- Keeps a toothed-belt pulley from creeping off the end of its motor shaft. A key carries the torque, so this part only takes a screw's pull.
- The pulley's bore is 20 mm, and its keyway reaches 12.8 mm from the axis. The shaft ends 0.5 mm inside the pulley's face, with an M6 thread in its centre.
- The belt is slipped on over this end, so nothing may stand out beyond the bottoms of the pulley's grooves, 47 mm across.
- Turns at up to 4500 rpm, in a dry, closed housing.
- Two per robot, 800 a year.

Two diameters bracket this washer. It has to bear on the pulley beyond the keyway, which reaches 25.6 mm across, and stay below 47 mm so that the belt passes over it. I choose 32 mm: 3 mm of sound metal outside the keyway, and 7 mm of room for the belt on every side.

It is 3 mm thick, in S235, with a 6.6 mm hole for the M6 screw. Since the shaft ends half a millimetre short, the screw pulls the washer on to the pulley and not on to the shaft. That holds only if the screw is tightened lightly. Across the pulley's bore the washer yields at about 4 kN, and an M6 screw of grade 12.9 at full torque pulls with over 15 kN, which would dish it down on to the shaft. So the screw is set to 3 Nm, for a pull of about 2.5 kN, and secured with thread locker; the pulley needs no more, as the key carries the torque.

A plain disc is quickest cut by laser from sheet. Tumbling removes the burr, which would otherwise hold the washer off the pulley's face or nick the belt. Zinc plating keeps it from rusting.

The model, in build123d:

```python
"""Hub washer."""

from typing import NamedTuple
from build123d import *

CLEAR = {3: 3.4, 4: 4.5, 5: 5.5, 6: 6.6, 8: 9, 10: 11, 12: 13.5, 16: 17.5, 24: 26}


def level(axis, at):
    """The sketch plane square to an axis. Its coordinates are (y, z), (x, z) or (x, y)."""
    return {"X": Plane.YZ.offset(at), "Y": Plane.XZ.offset(-at), "Z": Plane.XY.offset(at)}[axis]


def outline(corners):
    """A face from corners (u, v) or (u, v, radius)."""
    with BuildSketch() as sketch:
        with BuildLine():
            Polyline([c[:2] for c in corners], close=True)
        make_face()
        for u, v, radius in (c for c in corners if len(c) == 3):
            fillet(sketch.vertices().sort_by_distance((u, v, 0))[0], radius)
    return sketch.face()


def prism(axis, start, end, corners, draft=0):
    """An outline extruded along an axis; it narrows toward the end by the draft."""
    with BuildPart() as body:
        with BuildSketch(level(axis, start)):
            add(corners if isinstance(corners, Face) else outline(corners))
        extrude(amount=start - end if axis == "Y" else end - start, taper=draft)
    return body.part


def machined(blank, cuts):
    """A blank less its machined features."""
    with BuildPart() as piece:
        add(blank)
        add([solid for cut in cuts for solid in cut.solids()], mode=Mode.SUBTRACT)
    return piece.part


class Plate(NamedTuple):
    """A laser-cut plate on z = 0: its outline, its cut holes (d, points) and what is machined afterwards."""

    thickness: float
    corners: list
    holes: list = ()
    cuts: list = ()

    def face(self):
        with BuildSketch() as sketch:
            add(self.corners if isinstance(self.corners, Face) else outline(self.corners))
            for d, points in self.holes:
                with Locations(*points):
                    Circle(d / 2, mode=Mode.SUBTRACT)
        return sketch.face()

    def solid(self):
        blank = prism("Z", 0, self.thickness, self.face())
        return machined(blank, self.cuts) if self.cuts else blank


def circle(d):
    with BuildSketch() as sketch:
        Circle(d / 2)
    return sketch.face()


HUB_WASHER = Plate(3, circle(32), [(CLEAR[6], [(0, 0)])])

result = HUB_WASHER.solid()
```
